This seal closes the gap between a lifter's steel pad and a stone slab. Datum: the centre of the pad's underside, x along the pad.

- The pad is an oval plate, 510 x 310 mm.
- The seal is built on a steel core, an oval of 494 x 294 x 4 mm that lies against the pad. Six M6 bolts hold it, at x ±232, y 0 and at x ±110, y ±131, with heads 4 mm high under the core.
- Air leaves by a 12 mm nipple at x 74, y 110, 7 mm long, through an 18 mm hole in the core. It must seal there.
- Vacuum 70 to 80 kPa, pulling with 9.6 to 11 kN. The slab must sit steadily and never touch steel. It weighs up to 1000 kg and is also tilted upright, where each of the four pads holds 2.5 kN of it by friction alone.
- Neighbouring pads come as near as 561 mm along and 359 mm across, centre to centre.
- Wet, gritty stone; 600 a year.

The seal needs a soft lip to catch the vacuum and a firm bed to carry the stone. I mould both in EPDM, which stands water and weather, pressed straight onto the core. Only the bond holds the rubber there, so the core is coated with bonding agent first.

The lip flares to 542 x 342 mm, which leaves 17 mm or more to the next pad. Pressed flat, each lip spreads a good 4 mm further a side, and about 8 mm is left. It is 23 mm deep and 4 to 4.5 mm thick, with a flat edge 5 mm wide. The floor puts 4 mm of rubber under the core, level with the bolt heads. From it stand 18 buttons, 26 mm at the root, and a 20 mm one over each bolt head, all 3 mm high. The slab stops on them 11 mm from the pad, at about 1 MPa, and air can pass between them to the port. Upright, 2.5 kN of slab against a pull of 9.6 kN asks for a friction of 0.26, or 0.51 with twofold safety. Wet, gritty stone may give less, so a pull test on it must show 0.51 before the seal holds a slab upright.

The port is 10.4 mm. The 12 mm nipple squeezes the rubber between itself and the core from 3.8 to 3.0 mm, and that makes the seal. The core's back stays bare, so the bolts clamp steel on steel.

CAD program (build123d, mm):

```python
"""Rear pad seal."""

from build123d import *

SIDES = (-1, 1)
UNDER_TOP = (Align.CENTER, Align.CENTER, Align.MAX)
PAD_L = 510
PAD_W = 310
STUD_END, STUD_X, STUD_Y = 232, 110, 131
STUDS = [(s * STUD_END, 0) for s in SIDES] + [(s * STUD_X, t * STUD_Y) for s in SIDES for t in SIDES]
INLET_X = 74
INLET_Y = 110
SEAL_H, SEAL_BAND, SEAL_INSET, SEAL_FLARE, LIP_W = 23, 10, 1, 16, 5
CORE_T, CORE_INSET, SEAL_FLOOR, LIP_ROOT, SEAL_PORT, CORE_PORT, STUD_L = 4, 8, 8, 10, 10.4, 18, 25
BUTTON_D, BUTTON_H, BUTTON_PITCH, BUTTON_GRID = 26, 3, 64, (6, 3)
STUD_BOSS_D = 20  # a smaller button covers each stud's head


def turned(*profile, mode=Mode.ADD):
    """Revolves the corners (radius, z) about Z."""
    with BuildSketch(Plane.XZ) as half:
        Polygon(*profile, align=None)
    revolve(half.sketch, Axis.Z, mode=mode)


def hexagon(af, z, height, mode=Mode.ADD):
    with BuildSketch(Plane.XY.offset(z)) as section:
        RegularPolygon(af / 2, 6, major_radius=False)
    extrude(section.sketch, height, mode=mode)


def oval(grow, z=0):
    """The pad's outline, grown by so much a side."""
    with BuildSketch(Plane.XY.offset(z)) as outline:
        SlotOverall(PAD_L + 2 * grow, PAD_W + 2 * grow)
    return outline.sketch


def make_seal_core():
    """The studs are hexagon bolts, screwed through it from below and tightened before the rubber goes on."""
    with BuildPart() as part:
        extrude(oval(-CORE_INSET), CORE_T)
        with Locations(*STUDS):
            Hole(6 / 2)
        with Locations(*[(INLET_X, hand * INLET_Y) for hand in SIDES]):  # it serves both hands; rubber fills the spare hole
            Hole(CORE_PORT / 2)
    return part.part


def seal_outside():
    """Band and flared lip; z = 0 lies against the backing plate."""
    with BuildPart() as part:
        extrude(oval(-SEAL_INSET), -SEAL_BAND)
        loft([oval(-SEAL_INSET, -SEAL_BAND), oval(SEAL_FLARE, 2 - SEAL_H), oval(SEAL_FLARE, -SEAL_H)], ruled=True)
    return part.part


def seal_skin(hand):
    """The seal with its hollow, buttons and port, before its core is taken out."""
    with BuildPart() as part:
        add(seal_outside())
        loft([oval(-SEAL_INSET - LIP_ROOT, -SEAL_FLOOR), oval(SEAL_FLARE - LIP_W, -SEAL_H)], ruled=True, mode=Mode.SUBTRACT)
        with Locations((0, 0, -SEAL_FLOOR)), GridLocations(BUTTON_PITCH, BUTTON_PITCH, *BUTTON_GRID):
            Cone(BUTTON_D / 2 - 1, BUTTON_D / 2, BUTTON_H, align=UNDER_TOP)
        with Locations((0, 0, -SEAL_FLOOR)), Locations(*STUDS):
            Cone(STUD_BOSS_D / 2 - 1, STUD_BOSS_D / 2, BUTTON_H, align=UNDER_TOP)
        with Locations((INLET_X, hand * INLET_Y)):
            Hole(SEAL_PORT / 2)
    return part.part


def seal_insert():
    """The core with its studs, as it lies in the seal."""
    with BuildPart() as part:
        with Locations((0, 0, -CORE_T)):
            add(make_seal_core())
            with Locations(*STUDS):
                add(make_hex_bolt(6, STUD_L), rotation=(180, 0, 0))
    return part.part


ACROSS_FLATS = {6: 10, 12: 18, 20: 30}


def nut_blank(d, height):
    af = ACROSS_FLATS[d]
    hexagon(af, 0, height)
    turned((0, 0), (af / 2, 0), (0.6 * af, 0.06 * af), (0.6 * af, height - 0.06 * af), (af / 2, height), (0, height), mode=Mode.INTERSECT)


def make_hex_bolt(d, length):
    with BuildPart() as part:
        nut_blank(d, 2 * d / 3)
        Cylinder(d / 2, length, align=UNDER_TOP)
        chamfer(part.edges().sort_by(Axis.Z)[0], 0.1 * d)
    return part.part


hand = 1

with BuildPart() as part:
    add(seal_skin(hand))
    add(seal_insert(), mode=Mode.SUBTRACT)

result = part.part
```
